- Two of these carry a sliding latch bar in front of a fixed bracket, and stop it at both ends of its 7 mm travel.
- Bar: stainless, 3 mm thick, with slots 13 mm long and 6.3 mm high.
- Bracket: 2 mm sheet with a 4.5 mm hole for each pin. Its face is 13.5 mm from the near face of the bar.
- The bar must slide freely by a spring of 5 N, and must neither tilt nor come off.
- End load, along the slot: a solenoid pulls 35 N at the start of the 7 mm and more as its gap closes, up to about 150 N at the far stop (11 mm plunger, its iron saturated at 2 T).
- Drips of water or ethanol may reach it; little chance to oil it.
- Room beyond the bar: 10 mm.
- 600 a year.

Stainless sliding on stainless tends to gall without oil. Free-cutting brass C360 doesn't, resists the drips and turns quickly, so the pin comes off the lathe complete.

A collar of 11 mm diameter and 13.35 mm length sets the bar's distance from the bracket with 0.15 mm to spare. Its broad face keeps the bar from tilting. The journal is 5.94 mm, which leaves 0.36 mm in the slot's height and 7.06 mm of travel.

A groove 3.3 mm from the collar takes a 4 mm E-clip. That gives the 3 mm bar about 0.3 mm of total end play. The tip is chamfered to lead the bar on.

An M4 thread, 7.5 mm deep in the collar's end, lets one screw hold the pin from behind the bracket. The solenoid pulls hardest at the far stop, with up to 150 N. If one pin takes it all, and the bar lies against the clip with its middle 1.8 mm from the collar, that bends the journal by 150 × 1.8 / 20.6 = 13 MPa. The brass yields above 120 MPa, so the standing pull decides nothing here.

The blow may. Even a steady 35 N, less the spring's 5 N, can give the bar 30 × 7 = 210 N mm by the far stop. If pin and bracket spring back 0.2 mm, the force peaks at 2 × 210 / 0.2 = 2100 N, and one pin taking it all would see 2100 × 1.8 / 20.6 = 183 MPa. So strength is still open: a built latch must be opened as often as in its whole life, and its pins and screws checked for bending and loosening. If they don't stand it, a rubber buffer must slow the bar ahead of the far stop.

CAD program (build123d, mm):

```python
"""Guide pin."""

from build123d import *

STRIKER_Y = -180
PIN_D = 6
BRACKET_Y = -195
BAR_T = 3
PITCH = {3: 0.5, 4: 0.7, 5: 0.8, 6: 1, 10: 1.5}
DOWN = (Align.CENTER, Align.CENTER, Align.MAX)
CUT, FLIP = Mode.SUBTRACT, Rot(180, 0, 0)
GUIDE_L = STRIKER_Y - BAR_T / 2 - BRACKET_Y - 0.15


def outline(points):
    """A polygon; a third number rounds that corner."""
    with BuildSketch() as sketch:
        Polygon(*[p[:2] for p in points], align=None)
        for x, y, r in (p for p in points if len(p) == 3):
            fillet(sketch.vertices().sort_by_distance((x, y, 0))[0], r)
    return sketch.sketch


def turned(profile, solid=False):
    with BuildPart() as part:
        with BuildSketch(Plane.XZ):
            add(outline([(0, profile[0][1]), *profile, (0, profile[-1][1])] if solid else profile))
        revolve()
    return part.part


def tapped(d, depth):
    """The room of a blind tapped hole, which is drilled two pitches deeper."""
    with BuildPart() as part:
        Cylinder(d / 2, depth, align=DOWN)
        Cylinder((d - PITCH[d]) / 2, depth + 2 * PITCH[d], align=DOWN)
    return part.part


def pin_profile(grip):
    """The shank of a headed pin, with a groove for a DIN 6799 4 clip."""
    r, z = PIN_D / 2 - 0.03, grip + 0.3
    return [(r - 0.4, z + 2.25), (r, z + 1.85), (r, z + 0.75), (2, z + 0.75), (2, z), (r, z), (r, 0)]


with BuildPart() as part:
    add(turned(pin_profile(BAR_T) + [(5.5, 0), (5.5, -GUIDE_L)], solid=True))
    with Locations(Pos(0, 0, -GUIDE_L) * FLIP):
        add(tapped(4, 7.5), mode=CUT)

result = part.part
```
